- A straight link between two ball joints in a motion platform. 72 are needed a year.
- The balls' centres must be 376 mm apart, adjustable by a few millimetres at assembly.
- Each end takes a bought rod end with a right-hand M12 × 1.75 male thread, which runs from 24 to 54 mm from the ball's centre. A 6 mm jam nut locks it.
- Load: 3.0 kN at peak, push or pull, along the rod.
- Indoors, dry, in plain view and within reach of hands.

The link only sees push and pull, so a plain bar does it: 18 mm bright S235, cut to 300 mm, chamfered and tapped M12 at both ends.

The length follows from the joints. Each end of the bar starts 38 mm from its ball, since 376 − 2 × 38 = 300. That leaves 54 − 38 = 16 mm of thread in the bar, 1.3 diameters, and 8 mm of free thread beyond the jam nut. The threads are 22 mm deep, so for shortening each rod end can be screwed 22 − 16 = 6 mm further in.

The diameter is set by the wall round the thread, 3 mm. There 3.0 kN acts on 141 mm², or 21 MPa. Buckling is no concern: over 376 mm a solid 18 mm bar has an Euler load of about 75 kN, and would yield before that. A tube would save little and need threaded plugs.

Powder coat protects the outside.

CAD program (CadQuery, mm):

```python
"""Long rod."""

import cadquery as cq

ROD_CENTRES, ROD_D, ROD_START, ROD_THREAD = (376, 276), 18, 38, 22
STUD_D = 12
PITCH = {2.5: 0.45, 3: 0.5, 4: 0.7, 5: 0.8, 6: 1, 8: 1.25, 10: 1.5, 12: 1.75, 16: 1.5}
TAP_DRILL = {2.5: 2.05, 3: 2.5, 4: 3.3, 5: 4.2, 6: 5, 8: 6.8, 10: 8.5, 12: 10.2, 16: 14.5}


def turned(half_section):
    """A solid of revolution about Z from (radius, z) corners."""
    return cq.Workplane("XZ").polyline(half_section).close().revolve(360, (0, 0, 0), (0, 1, 0))


def tapped_hole(d, depth):
    """A blind thread down from z = 0; the tap drill goes three pitches further."""
    core, drilled = TAP_DRILL[d] / 2, depth + 3 * PITCH[d]
    return turned([(0, 0), (d / 2, 0), (d / 2, -depth), (core, -depth), (core, -drilled), (0, -drilled - 0.6 * core)])


ROD_L = [centres - 2 * ROD_START for centres in ROD_CENTRES]
d = ROD_D
length = ROD_L[0]
screw = STUD_D

hole = tapped_hole(screw, ROD_THREAD)
bar = (
    cq.Workplane("XY")
    .circle(d / 2)
    .extrude(length)
    .edges("%CIRCLE")
    .chamfer(0.8)
    .cut(hole.translate((0, 0, length)))
    .cut(hole.mirror("XY"))
)

result = bar
```
